The wrist motor of a robot arm lies across the end of a fork-shaped aluminium housing, which is open behind the motor. That side has to be shut.

- The housing's face there is flat and round, 96 mm across.
- The opening in it is a half circle of 39 mm radius on the wrist's side, centred 1 mm off the middle. On the other side it ends 24 mm from the middle, with corners of 22 mm radius.
- The motor's end stands 3 mm behind the face.
- When the arm folds, a tube passes 13 mm in front of the face.
- Rain and hosing (IP65); a film of sealant is allowed.
- It must come off with a hand tool to reach the motor.
- 100 a year.

A plain disc is enough: 96 mm across like the face it covers, and 3 mm thick. That leaves 10 mm to the passing tube and nothing inside to touch the motor.

6061-T6 matches the housing, so no corrosion cell forms under the sealant. It is milled from plate in one set-up, outline, holes and edge together.

Three M3 screws hold it on an 88 mm circle. One lies on the wrist's side, where the rim is narrowest; the others sit 120 degrees on, over the solid corners beside the opening. With the sealant, three are enough for a small stiff disc. Their heads are countersunk, so nothing stands out to catch the folding arm, and the outer edge has a 1 mm chamfer for the same reason.

The part in CadQuery (millimetres):

```python
"""Fork end cover.

The origin lies on the wrist's axis, and X points from the cover toward the wrist. The disc's middle is at x = -143.5, z = 0;
its inner face, on the housing, is at y = -49 and its outer face at y = -52.
"""

import math
import cadquery as cq

BELT_PITCH = 5
BIG_TEETH = 40
SMALL_TEETH = 14
BELT_TEETH = {"Wrist belt": 85}
FORK_R = 48
FORK_COVER_T = 3
FORK_HEAD_Y = -52
CLEAR = {3: 3.4}


def loop_length(big, small, span):
    """The length of a belt round two pulleys of these pitch radii."""
    lean = math.asin((big - small) / span)
    return math.pi * (big + small) + 2 * lean * (big - small) + 2 * span * math.cos(lean)


def belt_span(name):
    """The distance between the large and the small pulley, as far apart as the belt sets them."""
    teeth = BELT_TEETH[name]
    big, small, span = BIG_TEETH * BELT_PITCH / math.tau, SMALL_TEETH * BELT_PITCH / math.tau, teeth * BELT_PITCH / 2
    for _ in range(12):
        span -= (loop_length(big, small, span) - teeth * BELT_PITCH) / 2
    return span


FORK_HEAD = (-belt_span("Wrist belt"), 0)
y0 = FORK_HEAD_Y + FORK_COVER_T
y1 = FORK_HEAD_Y

cover = (
    cq.Workplane("XZ", origin=(FORK_HEAD[0], y0, FORK_HEAD[1]))
    .circle(FORK_R)
    .extrude(FORK_COVER_T)
    .faces("<Y")
    .edges()
    .chamfer(1)
)

# Countersunk M3 screws, from the outer face
cover = (
    cover.copyWorkplane(cq.Workplane("XZ", origin=(FORK_HEAD[0], y1, FORK_HEAD[1])))
    .polarArray(88 / 2, 0, 360, 3)
    .cskHole(CLEAR[3], 2.24 * 3, 90)
)

result = cover
```
